One thumb opens and closes a small toggle clamp with this lever. Datum: its fixed pivot A.

- A is a pin through a fixed lug, 2 mm thick, 3 mm radius.
- Pin B, 8.25 mm from A, drives a 2 mm link with a 3.5 mm eye, in the lug's plane.
- Both pins are 3.4 mm, stepping to 2.9 mm at one end.
- Closed: B is ahead of A, 5° below level. Nothing may rise more than 42 mm above A, and a finger must fit between lever and plunger guide, whose top is 5.3 mm above A.
- Open: B is behind A, 11° below level. The lever stops on the lug's upright rear edge, 3 mm behind A and reaching 9.7 mm below it.
- Thumb force 80 N, normally 40 mm from A, at worst 50 mm. At 40 mm it must make 3 N m.
- Left anywhere between, it must stay, against 5 N mm of weight.
- 200,000 a year, low cost.

Lug and link share one plane, so the lever straddles both. A channel pressed from one 1.5 mm S355 blank does that, then widens and flattens into a thumb plate that ends 54.5 mm from A, measured along the plate. Its flanges run out under the thumb, so no sharp step weakens it. I estimate 225 to 260 MPa at 80 N, below yield.

The plate is set 53° from the line A–B. Closed, it leans up and forward, under the height limit and with finger room below.

The cut end of the channel's back lands flat on the lug's rear edge as the open stop. At worst, 80 × 50 / 7 ≈ 570 N presses there on about 3 mm².

The legs lean in by 1°, and the lug spreads their tips by 0.15 mm. At an estimated 50 N this drags with 2 × 0.15 × 50 × 3 = 45 N mm, well over the weight. One leg has 3.5 mm holes, the other 3.0 mm, for the stepped pins. They are drilled in line after forming. Zinc plated.

The model, in build123d:

```python
"""Lever. A channel that widens and flattens into the thumb plate; its flanges run out under the thumb.

Pivot A is the origin. y runs the way of the thumb plate and z toward the channel's hollow side, not up as mounted.
"""

from math import acos, degrees, radians, tan
from build123d import *

AXIS_Z, PIVOT_Y = 12.7, 30.0
STROKE = 16.5
PULL_OVER = 11
STOP_PLAY = 0.05  # room for burr and zinc on the lug
PIVOT_HOLE = 3.5
TAIL_HOLE = 3.0
PLAY = 0.1
BASE_T = 2.0
FOOT_L = 33.0
LUG_R = FOOT_L - PIVOT_Y
SLOT_W = 2.4
LEVER_T, LEVER_R, FOLD_R = 1.5, 3.0, 0.75
SWEEP, BACK = 53, 33  # from the thumb plate to the line A-B, and to the channel's back
BACK_DEPTH, NECK_R = 5.4, 10.0  # of the back under pivot A; where it turns into the thumb plate
FLARE, FLARE_WAY, FLARE_AT, FLARE_L, FLARE_R = 20, 66, (17.0, 9.3), 9.5, 8.0
TOE, PINCH = 1, 0.15  # the legs lean in: the lug spreads their tips by PINCH, with 50 N, while the link has 0.25 of play
PLATE_Z, PLATE_TO, PLATE_R, TAPER_FROM = 10.5, 54.5, 4.5, (6.5, 40)
LEG_FRONT, FRONT_R = [(11.5, 7.8), (18, 13.8), (26.5, 15.4), (44, 12.1)], [4, 12, 15]
CRANK = STROKE / 2
FLATS = SLOT_W + 2 * LEVER_T
LEVER_B = Vector(CRANK, 0).rotate(Axis.Z, SWEEP)
CHEEKS = [(-1, PIVOT_HOLE), (1, TAIL_HOLE)]  # the leg at -x takes the pins' 3.4 mm part, the leg at +x their 2.9 mm end
FLARE_PLANE = Plane((0, *FLARE_AT), Vector(0, 1, 0).rotate(Axis.X, FLARE_WAY), Vector(0, 0, -1).rotate(Axis.X, FLARE_WAY))


def fork(y, z):
    """The gap between the legs, short of their flare."""
    return BASE_T - PINCH + 2 * tan(radians(TOE)) * (LUG_R + Vector(0, y, z).dot(FLARE_PLANE.x_dir))


def tangent(point, centre, radius, side):
    """Where a line from the point touches the circle."""
    ray = Vector(point) - Vector(centre)
    return Vector(centre) + ray.normalized().rotate(Axis.Z, side * degrees(acos(radius / ray.length))) * radius


def trough(inset):
    """The channel that the lever is pressed to: the die at inset 0, the punch at one thickness."""
    reach, half = PLATE_TO + 5, fork(*FLARE_AT) / 2 + LEVER_T - inset
    back = Axis(Vector(0, 0, inset - BACK_DEPTH).rotate(Axis.X, BACK), Vector(0, 1, 0).rotate(Axis.X, BACK))
    start, neck = back.intersect(Plane.XZ.offset(2 * LEVER_R)), back.intersect(Plane.XY.offset(PLATE_Z + inset))
    with BuildPart() as channel:
        with BuildSketch(Plane.YZ):
            with BuildLine():
                floor = FilletPolyline((start.Y, start.Z), (neck.Y, neck.Z), (reach, neck.Z), radius=NECK_R + inset)
                Polyline(floor @ 1, (reach, 2 * PLATE_Z), (start.Y, 2 * PLATE_Z), floor @ 0)
            make_face()
        extrude(amount=reach, both=True)
        with BuildSketch(FLARE_PLANE):
            with BuildLine():
                knee, wide = inset * tan(radians(FLARE / 2)), half + FLARE_L * tan(radians(FLARE))
                wall = FilletPolyline((-reach / 2, half - reach / 2 * tan(radians(TOE))), (knee, half), (knee + FLARE_L, wide), (reach, wide + reach * tan(radians(TOE))), radius=[FLARE_R + inset, FLARE_R - inset])
                Polyline(wall @ 1, (reach, 0), (-reach / 2, 0), wall @ 0)
            make_face()
            mirror(about=Plane.XZ)
        extrude(amount=reach, both=True, mode=Mode.INTERSECT)
        folds = [e for e in channel.edges() if abs(e.center().X) > PLAY and floor.distance_to((e.position_at(0.5).Y, e.position_at(0.5).Z)) < PLAY]
        fillet(folds, FOLD_R + LEVER_T - inset)
    return channel.part


def lever_side():
    """The channel's outline from the side. The cut end of its back lands flat on the lug's rear edge when open."""
    eye, way = Vector(0, -LEVER_R).rotate(Axis.Z, BACK), Vector(1, 0).rotate(Axis.Z, BACK)
    stop = [Vector(LUG_R + STOP_PLAY, -z).rotate(Axis.Z, SWEEP + PULL_OVER) for z in (0, AXIS_Z)]
    with BuildSketch(Plane.YZ) as side:
        with BuildLine():
            front = FilletPolyline(tangent(LEG_FRONT[0], LEVER_B, LEVER_R, 1), *LEG_FRONT, radius=FRONT_R)
            Polyline(front @ 1, (PLATE_TO + 1, LEG_FRONT[-1][1]), (PLATE_TO + 1, 0), stop[1])
            FilletPolyline(stop[1], Axis(eye, way).intersect(Axis(stop[0], stop[1] - stop[0])), eye, radius=FOLD_R)
            eye_a = TangentArc(eye, Vector(LEVER_R, 0).rotate(Axis.Z, SWEEP + 60), tangent=-way)
            waist = TangentArc(eye_a @ 1, LEVER_B + Vector(LEVER_R, 0).rotate(Axis.Z, SWEEP + 120), tangent=eye_a % 1)
            TangentArc(waist @ 1, front @ 0, tangent=waist % 1)
        make_face()
    return side.sketch


def lever_plan():
    """The taper and round end of the thumb plate"""
    with BuildSketch() as plan:
        with BuildLine():
            edge = Polyline((0, PLATE_TO), (0, -2 * LEVER_R), (TAPER_FROM[0], -2 * LEVER_R), TAPER_FROM, tangent(TAPER_FROM, (0, PLATE_TO - PLATE_R), PLATE_R, 1))
            RadiusArc(edge @ 1, edge @ 0, -PLATE_R)
        make_face()
        mirror(about=Plane.YZ)
    return plan.sketch


die, punch, outlines = trough(0), trough(LEVER_T), [lever_side(), lever_plan()]
with BuildPart() as lever:
    add(die)
    add(punch, mode=Mode.SUBTRACT)
    for outline in outlines:
        extrude(outline, PLATE_TO, both=True, mode=Mode.INTERSECT)
    for hand, hole in CHEEKS:
        with BuildSketch(Plane.YZ):
            with Locations((0, 0), LEVER_B):
                Circle(hole / 2)
        extrude(amount=hand * FLATS, mode=Mode.SUBTRACT)

result = lever.part
```
